This piece holds the upper shoulder bearing of a SCARA arm from behind and leads the cables upward. Datum: shoulder axis; z = 0 on the column's shelf; x forward. Twelve a year.

- Shelf: x = -290 to -150, 100 wide. Four M8 screws from below at x = -262 and -178, y = ±30; 8 mm diamond pin, 10 high, at x = -262, y = 0, locating along y only; 44 mm cable hole at x = -220.
- Bearing ring 52 × 15 on the axis, lower face at z = 130. It must float axially. Side load up to 1.3 kN.
- The link's hub, 168 across, turns below z = 127.
- Two M6 rubber buffers, seated at x = -157, y = ±30, z = 95, take 8 J blows.
- Round lid, 160 across, at z = 305: 142 spigot, four M3 on a 151 circle.
- Conduit fitting M32 × 1.5, pointing up at x = -205, z = 260.
- Cables run inside from shelf to conduit and lid.

The cables need one continuous hollow from shelf to lid, with a bearing seat hung out in front. Milled from solid, that cavity can't be reached, so I cast it in A356 round a single sand core. The mould parts on the plane of symmetry, where the round drum draws freely and the yoke's sides taper.

Walls are about 8 mm in the yoke and 9 mm in the drum. The load hardly matters: 1.3 kN at 137.5 mm above the shelf is 179 N m, under 2 MPa in a hollow section about 132 × 100 mm. Sideways it also twists the yoke, whose middle lies 224 mm behind the axis, by 291 N m: 1.6 MPa of shear, and about 3 MPa with the bending. Pouring and stiffness set the wall.

The drum's floor thickens to 23 mm round the bearing. Its bore is 52.02 mm and 16 mm deep, so the 15 mm ring slides and never forces the height. The bearing centres the head, and the pin only stops it turning. The foot is solid for 16 mm where the M8 threads sit. Foot, bore, the drum's underside, lid seat and conduit boss are machined.

The model, in CadQuery:

```python
"""Head. Here z = 0 is the underside of the arm's foot, so the column's shelf lies at z = 385."""

import math
import cadquery as cq


def pair(half, middle=0):
    return [middle - half, middle + half]


def grid(firsts, seconds):
    return [(a, b) for a in firsts for b in seconds]


def polar(radius, angle, centre=(0, 0)):
    return centre[0] + radius * math.cos(math.radians(angle)), centre[1] + radius * math.sin(math.radians(angle))


def ring(pcd, count, start=0, centre=(0, 0)):
    return [polar(pcd / 2, start + k * 360 / count, centre) for k in range(count)]


SLIP = 0.03
DOWEL, DOWEL_DEEP = (8, 20), 10
DOWEL_OUT = DOWEL[1] - DOWEL_DEEP
CAST_WALL = 8
COLUMN_D = 160
SHELF_Z = (305, 385)
YOKE_X, YOKE_W, YOKE_HOLE = (-290, -150), 100, 44
YOKE_MID = sum(YOKE_X) / 2
YOKE_SCREWS = grid(pair(42, YOKE_MID), pair(30))
YOKE_FRONT, YOKE_PIN = -158, (YOKE_SCREWS[0][0], 0)  # the bearing centres the head and a pin clocks it
SHOULDER_BUFFERS = grid(pair(30), [480])
DRUM_Z, DRUM_FLOOR, YOKE_TOP, CONDUIT_AT, CONDUIT_Z = (515, 690), 23, ((-70, 676), (-290, 556)), -205, 645
LID_SPIGOT = 142
LID_SCREWS = ring(151, 4, 45)
BEARING = (25, 52, 15)
BEARING_SEAT = BEARING[2] + 1
BEARING_BORE = BEARING[1] + 0.02  # H7: the head slides over the outer ring, which floats
SPOUT_BORE = 32
LEAD_IN = 0.5


def disc(d, z0, z1, spots=((0, 0),)):
    return cq.Workplane("XY", origin=(0, 0, z0)).pushPoints(list(spots)).circle(d / 2).extrude(z1 - z0)


def turned(profile, at=(0, 0)):
    """A closed profile of (radius, z) points, revolved about the upright axis through at."""
    return cq.Workplane("XZ").polyline(profile).close().revolve(360, (0, 0, 0), (0, 1, 0)).translate((*at, 0))


def dowel_hole(d, mouth, depth, at):
    """Blind and reamed; it ends in the drill's point."""
    end = mouth + depth
    return turned([(0, mouth), (d / 2, mouth), (d / 2, end), (0.44 * d, end), (0, end + 0.26 * d)], at)


def bored_seat(d, mouth, floor):
    """A bore along z with a lead-in at its mouth."""
    lead = math.copysign(LEAD_IN, floor - mouth)
    return turned([(0, mouth), (d / 2 + LEAD_IN, mouth), (d / 2, mouth + lead), (d / 2, floor), (0, floor)])


def yoke_side(inset, foot, draft=0):
    """The yoke's outline in side view; draft brings all its visible sides in further."""
    (front, high), (back, low) = YOKE_TOP
    slope = (high - low) / (front - back)
    crest = high - inset * math.hypot(1, slope) - draft
    inset += draft
    top = low - inset * math.hypot(1, slope)
    under = DRUM_Z[0] + 7 + inset
    wall, rear = YOKE_FRONT - inset, back + inset
    shoulder = top + slope * inset
    throat_r, rear_r = 8 + inset, 20 - inset
    short = rear_r * math.tan((math.pi / 2 - math.atan(slope)) / 2)
    along = short / math.hypot(1, slope)
    return (
        cq.Workplane("XZ")
        .moveTo(rear, foot)
        .lineTo(wall, foot)
        .lineTo(wall, under - throat_r)
        .tangentArcPoint((wall + throat_r, under), relative=False)
        .lineTo(front + 20, under)
        .lineTo(front + 20, crest)
        .lineTo(back + (crest - top) / slope, crest)
        .lineTo(rear + along, shoulder + slope * along)
        .tangentArcPoint((rear, shoulder - short), relative=False)
        .close()
    )


def about_parting(inset, foot, half_width, draft=1.2):
    """A cast body that narrows to both sides of y = 0."""
    middle = yoke_side(inset, foot).val()
    edge = yoke_side(inset, foot, half_width * math.tan(math.radians(draft))).val()
    sections = [edge.translate(cq.Vector(0, -half_width, 0)), middle, edge.translate(cq.Vector(0, half_width, 0))]
    return cq.Workplane(obj=cq.Solid.makeLoft(sections, True))


def head_blank():
    """Drum and yoke from outside"""
    return (
        disc(COLUMN_D, *DRUM_Z)
        .union(about_parting(-1, SHELF_Z[1] - 1.5, YOKE_W / 2))
        .union(disc(50, CONDUIT_Z - 65, CONDUIT_Z, [(CONDUIT_AT, 0)]))
    )


def head_core(beyond=10):
    """The room in drum and yoke"""
    inner, floor = COLUMN_D / 2 - CAST_WALL - 1, DRUM_Z[0] + 12
    half = YOKE_W / 2 - CAST_WALL
    yoke = (
        yoke_side(CAST_WALL, SHELF_Z[1] + 16)
        .extrude(2 * half)
        .translate((0, half, 0))
        .faces("<Y or >Y")
        .edges()
        .fillet(4)
    )
    drum = (
        cq.Workplane("XZ")
        .moveTo(0, DRUM_Z[0] + DRUM_FLOOR)
        .lineTo(38, DRUM_Z[0] + DRUM_FLOOR)
        .lineTo(48, floor)
        .lineTo(inner - 4, floor)
        .tangentArcPoint((inner, floor + 4), relative=False)
        .lineTo(inner, DRUM_Z[1] - 25)
        .lineTo(inner - 3, DRUM_Z[1] - 18)
        .lineTo(inner - 3, DRUM_Z[1] + beyond)
        .lineTo(0, DRUM_Z[1] + beyond)
        .close()
        .revolve(360, (0, 0, 0), (0, 1, 0))
    )
    return (
        yoke.union(drum)
        .union(disc(YOKE_HOLE, SHELF_Z[1] - beyond, SHELF_Z[1] + 20, [(YOKE_MID, 0)]))
        .union(disc(BEARING[1] - 8, DRUM_Z[0] - beyond, DRUM_Z[0] + DRUM_FLOOR + 1))
        .union(disc(26, CONDUIT_Z - 80, CONDUIT_Z + beyond, [(CONDUIT_AT, 0)]))
    )


shelf_cut = cq.Workplane("XY", origin=(YOKE_MID, 0, SHELF_Z[1] - 10)).rect(YOKE_X[1] - YOKE_X[0] + 20, 2 * YOKE_W).extrude(10)
buffer_holes = cq.Workplane("YZ", origin=(YOKE_FRONT + 0.6, 0, 0)).pushPoints(SHOULDER_BUFFERS).circle(3).extrude(-(CAST_WALL + 2))

head = (
    head_blank()
    .cut(head_core())
    .cut(shelf_cut)
    .cut(bored_seat(BEARING_BORE, DRUM_Z[0], DRUM_Z[0] + BEARING_SEAT))
    .cut(bored_seat(LID_SPIGOT + 0.1, DRUM_Z[1], DRUM_Z[1] - 5))
    .cut(dowel_hole(DOWEL[0] + SLIP, SHELF_Z[1], DOWEL_OUT + 1, YOKE_PIN))
    .cut(buffer_holes)
    .cut(disc(3, DRUM_Z[1] - 9, DRUM_Z[1], LID_SCREWS))
    .cut(disc(8, SHELF_Z[1], SHELF_Z[1] + 16, YOKE_SCREWS))
    .cut(disc(SPOUT_BORE, CONDUIT_Z - 16, CONDUIT_Z, [(CONDUIT_AT, 0)]))  # M32 x 1.5
)

result = head
```
